A cargo drone's telescopic leg has two fixed tubes and two that slide. This crosspiece ties them together and houses their lock. The datum is its middle, in the plane of the tubes.
- Fixed tubes: 17 mm, at 54 mm either side. They must be gripped without slipping.
- Sliding tubes: 17 mm, at 30 mm either side, moved by hand.
- Lock: a jaw behind the crosspiece, its face 12 mm from the datum when shut. Its two 7.5 mm studs press on the sliding tubes' backs, with 4 mm noses that enter holes there, and two 4 mm pins at 13.5 mm either side guide it. An M4 lever screw draws it in from the front, on the centre line.
- A hard landing pushes each sliding tube up with 480 N.
- Mud and rain.
- 80 a year.

Four parallel bores and a row of cross holes suit a milled bar, 12 mm high. 7075-T6 lets the eyes stay thin, with a little over 2 mm of wall.

The outer eyes are bored 17.1 mm and slit outward by 1.2 mm. An M3 screw at 69 mm closes each. Its head and nut sit on a 10 mm thick ear. The grip must hold 480 N per tube, and a slip test has to confirm it. The inner eyes are bored 17.5 mm, so the tubes slide even with some dirt.

Behind each inner eye a 7.7 mm hole guides the jaw's stud. The landing load bears there on 7.5 x 2.25 mm, or 28 MPa. The guide pins run in 4.2 mm holes, and the lever passes through a 4.5 mm hole. The back reaches 11 mm from the datum, 1 mm short of the jaw, so the jaw seats on the tubes first.

CAD program (CadQuery, mm):

```python
"""Rung clamp. The upper rung. The lever passes through it into the jaw, whose guide pins and studs slide in it."""

import cadquery as cq

CLEAR = {2.9: 3.2, 3: 3.4, 4: 4.5}
SLIT = 1.2  # of a collar that a screw draws shut
LEG_D = 17
OUTER_X = 54
INNER_X = 30
LEG_CLAMP_H = 12
LEG_CLAMP_SCREW = 69
LEG_CLAMP_EAR = 5
LEG_CLAMP_BOSS = 10
RUNG_PLAY, GUIDE_PLAY = 0.1, 0.5  # on the diameter of a pinched and of a guiding eye
JAW_STUD = 7.5
JAW_GUIDE = (13.5, 4, 24)


def rung_outline():
    ears = (
        cq.Workplane("XY")
        .box(2 * LEG_CLAMP_SCREW + 8, 2 * LEG_CLAMP_EAR, LEG_CLAMP_H)
        .edges("|Z")
        .fillet(1)
    )
    boss = cq.Workplane("XY").box(2 * INNER_X, 2 * LEG_CLAMP_BOSS, LEG_CLAMP_H)
    collars = (
        cq.Workplane("XY")
        .rarray(INNER_X + OUTER_X, 1, 2, 1)
        .slot2D(OUTER_X - INNER_X + LEG_D + 5, LEG_D + 5)
        .extrude(LEG_CLAMP_H / 2, both=True)
    )
    return (
        ears.union(boss)
        .union(collars)
        .edges("|Z")
        .filter(
            lambda e: round(abs(e.Center().y), 2) in (LEG_CLAMP_EAR, LEG_CLAMP_BOSS)
            and abs(e.Center().x) < LEG_CLAMP_SCREW
        )
        .fillet(3)
    )


def rung_blank():
    """A rung of the leg: its slit ends pinch the outer tubes, and its inner eyes guide the sliding ones."""
    part = rung_outline()
    for x, more in ((INNER_X, GUIDE_PLAY), (OUTER_X, RUNG_PLAY)):
        part = part.cut(
            cq.Workplane("XY")
            .rarray(2 * x, 1, 2, 1)
            .circle((LEG_D + more) / 2)
            .extrude(LEG_CLAMP_H, both=True)
        )
    slits = (
        cq.Workplane("XY")
        .rarray(2 * OUTER_X + 20, 1, 2, 1)
        .rect(20, SLIT)
        .extrude(LEG_CLAMP_H, both=True)
    )
    screws = (
        cq.Workplane("XZ")
        .rarray(2 * LEG_CLAMP_SCREW, 1, 2, 1)
        .circle(CLEAR[3] / 2)
        .extrude(LEG_D, both=True)
    )
    return part.cut(slits).cut(screws)


JAW_PLAY = 0.2  # on the diameter of its studs and guide pins

lever = cq.Workplane("XZ").circle(CLEAR[4] / 2).extrude(LEG_D, both=True)
guides = (
    cq.Workplane("XZ")
    .rarray(2 * JAW_GUIDE[0], 1, 2, 1)
    .circle((JAW_GUIDE[1] + JAW_PLAY) / 2)
    .extrude(LEG_D, both=True)
)
studs = (
    cq.Workplane("XZ")
    .rarray(2 * INNER_X, 1, 2, 1)
    .circle((JAW_STUD + JAW_PLAY) / 2)
    .extrude(-LEG_D)
)

result = rung_blank().cut(lever).cut(guides).cut(studs)
```
